An emergency call button on a public robot needs a surround that frames it and gives room for a label. The button has a 16 mm thread, 13 mm long under a 19 mm collar, and a nut 3 mm thick. It passes through a flat, sloping face of 2 mm sheet with a 6 mm strap behind. With the button's axis as datum, the strap has M4 threads 60 mm to either side, and the face is free for 35 mm up and down and 140 mm sideways. It stands in rain and gets thumped by hand. Annual need: 20.

The button's thread decides the thickness. Sheet, strap and nut already take 11 of its 13 mm, so I make the plate 1 mm thick and keep 1 mm of thread to spare. It needs no stiffness of its own, because the face behind it takes every blow.

It is laser-cut from 5052 aluminium and powder coated, flat and without bends. The shape is a slot 160 mm long and 30 mm wide. The full round ends leave no corner to catch a sleeve or to be prised up, and they lie 20 mm beyond the screws' centres.

The middle hole is 16.3 mm, close enough for the button to centre the plate, and the 19 mm collar covers it. The two screw holes are 4.5 mm for M4 button heads, which also keep the plate from turning when the button's nut is tightened.

The model, in CadQuery:

```python
"""Call plate."""

import cadquery as cq

CLEAR = {2.2: 2.6, 2.5: 2.9, 3: 3.4, 4: 4.5, 4.2: 4.8, 5: 5.5, 6: 6.6, 8: 9, 10: 11, 12: 13.5}
CALL_W = 160
CALL_H = 30
CALL_SCREW_X = 60
CALL_THREAD = 16


plate = (
    cq.Workplane("XY")
    .slot2D(CALL_W, CALL_H)
    .extrude(1)
    .faces(">Z")
    .workplane(origin=(0, 0, 1))
    .hole(CALL_THREAD + 0.3)
    .pushPoints([(-CALL_SCREW_X, 0), (CALL_SCREW_X, 0)])
    .hole(CLEAR[4])
)

result = plate
```
